A sliding battery pack is built from two end plates, 8 mm thick, with 7.7 kg of cells between them; four of these parts hold the plates 226 mm apart. They stand 94 mm from the pack's axis, each midway between two 33.5 mm cells whose centres lie on an 83 mm radius, 24 degrees apart, and the pack runs in a bore of 100.6 mm radius. M4 × 16 screws come through both plates. In a 10 g bump the cells may push one plate with 755 N. The air is dry. Yearly need: 400.

The gap between the cells settles the diameter. From the spacer's centre to a cell's centre is 21.5 mm, which leaves 4.7 mm to the cell's surface. An 8 mm bar clears it by 0.7 mm; a 10 mm bar would touch. Outward it reaches 98 mm, inside the bore.

Strength is no issue: 189 N on each spacer, over the 38 mm² left round the thread, is 5 MPa. Aluminium 6061-T6 keeps the moving pack light and is quick to turn.

The bar keeps its bought diameter and is only cut, faced to 226 mm, chamfered 0.5 mm and tapped M4, 10 mm deep, at both ends. The screws reach 8 mm into the thread. Equal length over the four is what keeps the plates parallel, so both faces are turned.

The part in FreeCAD (millimetres):

```python
"""Pitch spacer."""

import FreeCAD as App
import Part
from FreeCAD import Vector

COARSE = {4: 0.7}
DRILL_POINT = 0.3


def core(d, depth):
    """Diameter and depth of the drilled hole under a blind thread."""
    pitch = COARSE[d]
    return d - pitch, depth + 3 * pitch


def tapped(d, mouth, end):
    depth = abs(end - mouth)
    way = Vector(0, 0, 1 if end > mouth else -1)
    at = Vector(0, 0, mouth)
    core_d, core_depth = core(d, depth)
    return [
        Part.makeCylinder(d / 2, depth, at, way),
        Part.makeCylinder(core_d / 2, core_depth, at, way),
        Part.makeCone(core_d / 2, 0, DRILL_POINT * core_d, at + way * core_depth, way),
    ]


def bar(d, length, edge=0.5):
    body = Part.makeCylinder(d / 2, length)
    rims = [e for e in body.Edges if isinstance(e.Curve, Part.Circle)]
    return body.makeChamfer(edge, rims)


CELL = 111
INSULATOR, PACK_PAD = 0.5, 2  # a sheet on both ends of each layer; a foam pad of 3 mm, squeezed, takes up the cells' tolerance
LAYER = CELL + 2 * INSULATOR
PITCH_PACK = 2 * LAYER + PACK_PAD
SPACER_D = 8


def spacer_taps(length):
    return tapped(4, 0, 10) + tapped(4, length, length - 10)


result = bar(SPACER_D, PITCH_PACK)
for cutter in spacer_taps(PITCH_PACK):
    result = result.cut(cutter)
result = result.removeSplitter()
Part.show(result)
```
